One side wall of a drone's camera fork has to carry both the tilt axle and the servo that turns the camera through a gear pair with 24.4 mm between centres. Measured aft from the tilt axis, the wall fits between two plates 30 mm apart, which have slots of 10.3 x 1.8 mm at -14 and 50 mm, and is screwed to 8 mm wide posts at -30 and 67.5 mm, with M3 threads 4 mm above and below the axis. The axle ends in an M6 stub with a nut; the servo's case is 40.4 x 20 mm, its output 10.1 mm from the case's front end, its ear holes 49.5 x 10 mm apart, and it gives up to 2 N m. Thirty a year are made.

If one piece holds axle and servo, no joint in the fork but their own fixings can change the gears' centre distance. So I put both in one laser-cut sheet, 1.5 mm 6061, tumbled and anodised.

The wall is 105.5 mm long, to cover both posts, and 29.8 mm high, 0.2 mm less than the gap. Two tabs, 10 mm wide and 33 mm high overall, reach through the plates' slots and find its place; four screw holes at the posts hold it.

The axle's hole is 6.2 mm. The servo's case passes through a 40.9 x 20.5 mm window centred 34.5 mm aft, which puts the output nominally 24.4 mm from the axle. The case has 0.25 mm of play either way in it, so the gears' backlash is set with the wheel in place, before the servo's screws are tightened. Strips of 4.65 mm remain above and below it. The ears lie on the sheet, with 3.4 mm holes at 9.75 and 59.25 mm. Two newton metres at the pinion's 10 mm pitch radius is a tooth force of 200 N. It acts 14.4 mm aft of the axle, so the front pair of screws takes about 180 N and the rear pair 20 N. At 90 N a front screw presses on the 1.5 mm sheet with only 20 MPa.

The part in CadQuery (millimetres):

```python
"""Servo web."""

import cadquery as cq

SHEET = 1.5
M6 = 6
M3_CLEAR = 3.4
SIDES = (1, -1)
MODULE = 0.8
PINION_TEETH = 25
WHEEL_TEETH = 36
GEAR_CENTRES = MODULE * (PINION_TEETH + WHEEL_TEETH) / 2
SERVO_CASE = (40.4, 20)
SERVO_AXIS = 10.1
SERVO_PITCH = (49.5, 10)
SERVO_MIDDLE = SERVO_AXIS - SERVO_CASE[0] / 2
SERVO_HOLES = [(SERVO_MIDDLE + a * SERVO_PITCH[0] / 2, b * SERVO_PITCH[1] / 2) for a in SIDES for b in SIDES]
YOKE_GAP = 30
YOKE_POST = (6, 8)
WEB_SCREWS = (-4, 4)
WEB_PLAY = 0.2
SIDE_POSTS = (-30, 67.5)
TAB = 10
SIDE_TABS = (-14, 50)


def window(point, size, corner):
    return cq.Workplane("XY").pushPoints([point]).rect(*size).extrude(SHEET).edges("|Z").fillet(corner)


def web_blank(posts, tabs):
    """The tabs find the web's place; four screws into its two posts hold it there."""
    blank = (
        cq.Workplane("XY")
        .pushPoints([(sum(posts) / 2, 0)])
        .rect(posts[1] - posts[0] + YOKE_POST[1], YOKE_GAP - WEB_PLAY)
        .extrude(SHEET)
    )
    tongues = cq.Workplane("XY").pushPoints([(x, 0) for x in tabs]).rect(TAB, YOKE_GAP + 2 * SHEET).extrude(SHEET)
    return (
        blank.union(tongues)
        .faces(">Z")
        .workplane(origin=(0, 0, 0))
        .pushPoints([(x, y) for x in posts for y in WEB_SCREWS])
        .hole(M3_CLEAR)
    )


web = (
    web_blank(SIDE_POSTS, SIDE_TABS)
    .cut(window((GEAR_CENTRES - SERVO_MIDDLE, 0), (SERVO_CASE[0] + 0.5, SERVO_CASE[1] + 0.5), 0.8))
    .faces(">Z")
    .workplane(origin=(0, 0, 0))
    .pushPoints([(0, 0)])
    .hole(M6 + 0.2)
    .pushPoints([(GEAR_CENTRES - x, y) for x, y in SERVO_HOLES])
    .hole(M3_CLEAR)
)

result = web
```
